Where a drone's arm folds down by 60°, a sleeved loom about 23 mm across slides in and out of the arm tube, and this piece must keep it from chafing. The hinge lies 33.5 mm below the tube's axis. Measured outward from the joint face, the socket has a 3 mm floor with a 36 mm hole, then a 45.1 mm bore. The arm tube, 45 mm outside and 42.6 mm inside, ends 4.5 mm from the face and is bonded in; two close-fitting cross dowels fix its place. Nothing may stand proud of the joint face. We fit 300 a year, outdoors.

The loom bends over the edge of the hole each time the arm folds, so the edge has to be round and smooth. I give the guide a half-round lip of 4.5 mm radius that narrows to a 26 mm throat, which leaves the loom 1.5 mm all round. It starts 0.2 mm behind the joint face.

Its 35.7 mm body drops into the floor's hole, and a 1.2 mm flange lies in the 1.5 mm gap between floor and tube end. The tube therefore holds it, with no screw near the cables. The flange needs that play: printed PA12 varies by about 0.2 mm, and a flange of the full 1.5 mm that came out that much too thick would keep the tube off its dowel holes. At 1.2 mm, 0.1 to 0.5 mm of play is left. PA12 is tough and slides well against a woven sleeve. At 300 a year I print it from powder, which needs no mould, and tumble it smooth.

The part in FreeCAD (millimetres):

```python
"""Cable guide."""

import FreeCAD as App
import Part
from FreeCAD import Vector

GUIDE_BORE = 36
GUIDE_THROAT = 26
GUIDE_FLANGE = 1.2  # in a gap of 1.5, so that a thick print still lets the tube reach its dowel holes
SOCKET_FLOOR = 3
TUBE_D = 45

r, flange, lip = GUIDE_BORE / 2 - 0.15, TUBE_D / 2 - 0.15, (GUIDE_BORE - GUIDE_THROAT) / 2 - 0.5

low = Vector(GUIDE_THROAT / 2 + lip, 0, 0.2)
high = Vector(GUIDE_THROAT / 2 + lip, 0, 0.2 + 2 * lip)
outline = Part.makePolygon([
    low,
    Vector(r, 0, low.z),
    Vector(r, 0, SOCKET_FLOOR),
    Vector(flange, 0, SOCKET_FLOOR),
    Vector(flange, 0, SOCKET_FLOOR + GUIDE_FLANGE),
    Vector(r + 1, 0, SOCKET_FLOOR + GUIDE_FLANGE),
    Vector(r + 1, 0, high.z),
    high,
])
arc = Part.Arc(high, Vector(GUIDE_THROAT / 2, 0, 0.2 + lip), low).toShape()
profile = Part.Face(Part.Wire(outline.Edges + [arc]))
guide = profile.revolve(Vector(0, 0, 0), Vector(0, 0, 1), 360)

result = guide
Part.show(result)
```
